We need 600 upright frame plates a year for an underwater vehicle, one design for both sides. Take x from mid-length and z from the underside of the 8 mm base plate, which has a mortise 16.2 × 10.2 mm at x = 0 and sends up M4 screws at x = ±112. Cross plates meet the inboard face at x = ±123.5, with M4 countersunk screws at z = 47. Clamps sit on top at x = ±123.5, z = 115; each M5 bolt runs down inside a 6.9 mm spacer that must stand on its nut, at z = 108. Between them a float lies at z = 127.

Four thrusters, 30 N each, come on 3 mm plates from outboard, centred at x = ±56.5, z = 107 and x = ±114, z = 85. Each plate is 26 mm wide from 13 above centre to 13 below, spreads to 52 mm wide at 34 below and ends at 52 below, with corners of 4 mm radius. Each has two M4 bolts, 20 mm either side and 43 below centre; screw heads stand behind it, four M3 on a 16 mm square or two M4 16 mm apart. Four finished 4.5 mm leads cross below z = 40, at x = ±55 to ±80. The two from the bow, with a third from a lamp, get tied at x = 0, z = 24.

I use 10 mm HDPE sheet, routed from the outboard face, with only the edge holes drilled in a jig. The outline is symmetrical, so the plate turned end for end fits the other side.

Each thruster plate lies in a recess 3 mm deep with 0.2 mm of play, which takes the thrust in shear and leaves the bolts to clamp. Their M4 threads are brass inserts, and through holes of 7 and 8.5 mm swallow the screw heads. The cross plates' screws are countersunk in the floor of the outer recesses.

Threads cut in HDPE would strip, so the edge screws go into flat steel nuts pressed into blind pockets. At the ears a 7 mm hole lets the spacer down onto its nut, and the bolt's preload stays in metal.

The leads have their plugs and fittings on already and can't be threaded through a hole. Two arches, 50 mm wide and open at the foot, let the plate come down over them. Two 4.5 mm holes at x = 0 take the cable tie.

The model, in CadQuery:

```python
"""Side plate."""

import cadquery as cq

FLOAT_TOP = 160
FLOAT_T = 33
FLOAT_Z = FLOAT_TOP - FLOAT_T
BOLT_X = 123.5
AXIS = 85
PLATE_T = 10
KEEL_T = 8
SIDE_END, SIDE_FOOT, SIDE_STEP, SIDE_CHIN, EDGE_R = 143, 132, 112, 30, 4
LEAD_ARCH, MID_WINDOW, WINDOW_R = (34, 84, 48), (-24, 24, 60, 110), 9
TENON_W = 16
TENON_L = 7.5
TENON_RELIEF = 3.5
EAR_Z = 115
SIDE_BOLT_Z = 47
KEEL_BOLT_X = 112
NUT_IN = 9
EDGE_HOLE = 14.5
COUNTERSINK = 9.2
NUTS, NUT_T, NUT_PRESS = {4: (12, 7), 5: (16, 8)}, 4, 0.1  # length and width of the flat nuts
FLOAT_NUT_Z, FLOAT_HOLE, SHANK_HOLE = 106, 14, 7
BRACKET_X = 114
BRACKET_PITCH = 16
MOUNT_PLATE_T, MOUNT_PLAY, MOUNT_BOLT, MOUNT_INSERT = 3, 0.2, (20, -43), (5, 6)
MOUNT_HEAD, MOUNT_FOOT = 13, (26, -34, -52)
HEAVE_X = 56.5
HEAVE_Z = 83
PAD_Z = 24
PAD_PITCH = 16
LIGHT_Z = 24
SIDES = (-1, 1)
CORNERS = [(a, b) for a in SIDES for b in SIDES]


def window(x0, x1, y0, y1, radius):
    return (
        cq.Workplane("XY", origin=((x0 + x1) / 2, (y0 + y1) / 2, 0))
        .rect(abs(x1 - x0), abs(y1 - y0))
        .extrude(PLATE_T)
        .edges("|Z")
        .fillet(radius)
    )


def tenon():
    """A tenon under the middle of a plate."""
    return (
        cq.Workplane("XY")
        .box(TENON_W, TENON_L, PLATE_T, centered=(True, False, False))
        .edges("|Z and <Y")
        .chamfer(1)
        .translate((0, KEEL_T - TENON_L, 0))
    )


def nut_pockets(d, places):
    """The blind pockets that the flat nuts are pressed into."""
    length, across = NUTS[d]
    width = NUT_T - NUT_PRESS
    return cq.Workplane("XY").pushPoints(places).slot2D(length + width, width).extrude((PLATE_T + across) / 2)


def mirrored(half):
    return [*half, *[(-x, y) for x, y in reversed(half)]]


def mount_recess():
    """The recess that takes the mount plate, about the middle of the thruster's pad."""
    reach, knee, foot = MOUNT_FOOT
    half = [(MOUNT_HEAD, MOUNT_HEAD), (MOUNT_HEAD, -MOUNT_HEAD), (reach, knee), (reach, foot)]
    outline = cq.Wire.makePolygon([cq.Vector(x, y, 0) for x, y in reversed(mirrored(half))], close=True)
    outline = outline.fillet2D(EDGE_R, outline.Vertices()).offset2D(MOUNT_PLAY)[0]
    return cq.Solid.extrudeLinear(outline, [], cq.Vector(0, 0, MOUNT_PLATE_T))


PAD_SQUARE = [(a * PAD_PITCH / 2, b * PAD_PITCH / 2) for a, b in CORNERS]
BRACKET_BOLTS = [BRACKET_X + side * BRACKET_PITCH / 2 for side in SIDES]
MOUNT_BOLTS = [(side * MOUNT_BOLT[0], MOUNT_BOLT[1]) for side in SIDES]
MOUNTS = [(side * x, z) for x, z in ((HEAVE_X, HEAVE_Z + PAD_Z), (BRACKET_X, AXIS)) for side in SIDES]
HEAVE_HEADS = [(x + dx, z + dz) for x, z in MOUNTS[:2] for dx, dz in PAD_SQUARE]
LEVEL_HEADS = [(side * x, AXIS) for side in SIDES for x in BRACKET_BOLTS]
INSERT_HOLES = [(x + dx, z + dz) for x, z in MOUNTS for dx, dz in MOUNT_BOLTS]
HEAVE_ROOM, LEVEL_ROOM, TIE_SPAN = 7, 8.5, 18
TIE_HOLES = [(0, LIGHT_Z + side * TIE_SPAN / 2) for side in SIDES]
SIDE_NUTS = {4: [(side * KEEL_BOLT_X, KEEL_T + NUT_IN) for side in SIDES], 5: [(side * BOLT_X, FLOAT_NUT_Z) for side in SIDES]}
# x, the edge's height, diameter and depth; a negative depth goes up
SIDE_EDGE_HOLES = [
    (BOLT_X, EAR_Z, 5.5, FLOAT_HOLE),
    (BOLT_X, EAR_Z, SHANK_HOLE, EAR_Z - FLOAT_NUT_Z - 1),
    (KEEL_BOLT_X, KEEL_T, 4.5, -EDGE_HOLE),
]


def side_blank():
    # The arches are open below, so that the plate comes down over the leads
    near, far, top = LEAD_ARCH
    half = [(near, KEEL_T), (near, top), (far, top), (far, KEEL_T), (SIDE_FOOT, KEEL_T), (SIDE_FOOT, SIDE_CHIN - SIDE_END + SIDE_FOOT), (SIDE_END, SIDE_CHIN),
            (SIDE_END, EAR_Z), (SIDE_STEP, EAR_Z), (SIDE_STEP - 8, FLOAT_Z)]
    return (
        cq.Workplane("XY")
        .polyline(mirrored(half))
        .close()
        .extrude(PLATE_T)
        .edges("|Z")
        .filter(lambda e: abs(e.Center().y - top) > 0.01)
        .fillet(EDGE_R)
        .edges("|Z")
        .filter(lambda e: abs(e.Center().y - top) < 0.01)
        .fillet(WINDOW_R)
    )


# x and y are the vehicle's x and z; the face at z = PLATE_T looks inboard
plate = side_blank()

# Room for the cutter in the tenon's shoulders
shoulders = [(side * (TENON_W / 2 + TENON_RELIEF), KEEL_T) for side in SIDES]
plate = plate.cut(cq.Workplane("XY").pushPoints(shoulders).circle(TENON_RELIEF).extrude(PLATE_T))
plate = plate.union(tenon()).cut(window(*MID_WINDOW, WINDOW_R))

for holes, d in ((TIE_HOLES, 4.5), (INSERT_HOLES, MOUNT_INSERT[0]), (HEAVE_HEADS, HEAVE_ROOM), (LEVEL_HEADS, LEVEL_ROOM)):
    plate = plate.cut(cq.Workplane("XY").pushPoints(holes).circle(d / 2).extrude(PLATE_T))

recess = mount_recess()
for x, y in MOUNTS:
    plate = plate.cut(cq.Workplane(obj=recess.translate(cq.Vector(x, y, 0))))
for d in NUTS:
    plate = plate.cut(nut_pockets(d, SIDE_NUTS[d]))

# The side bolts are countersunk in the floor of the recess
recess_floor = cq.Workplane(cq.Plane((0, 0, MOUNT_PLATE_T), (1, 0, 0), (0, 0, -1)))
plate = (
    plate.copyWorkplane(recess_floor)
    .pushPoints([(side * BOLT_X, -SIDE_BOLT_Z) for side in SIDES])
    .cskHole(4.5, COUNTERSINK, 90)
)

for x, y, d, depth in SIDE_EDGE_HOLES:
    plate = plate.cut(
        cq.Workplane("XZ", origin=(0, y, PLATE_T / 2))
        .pushPoints([(side * x, 0) for side in SIDES])
        .circle(d / 2)
        .extrude(depth)
    )

result = plate
```
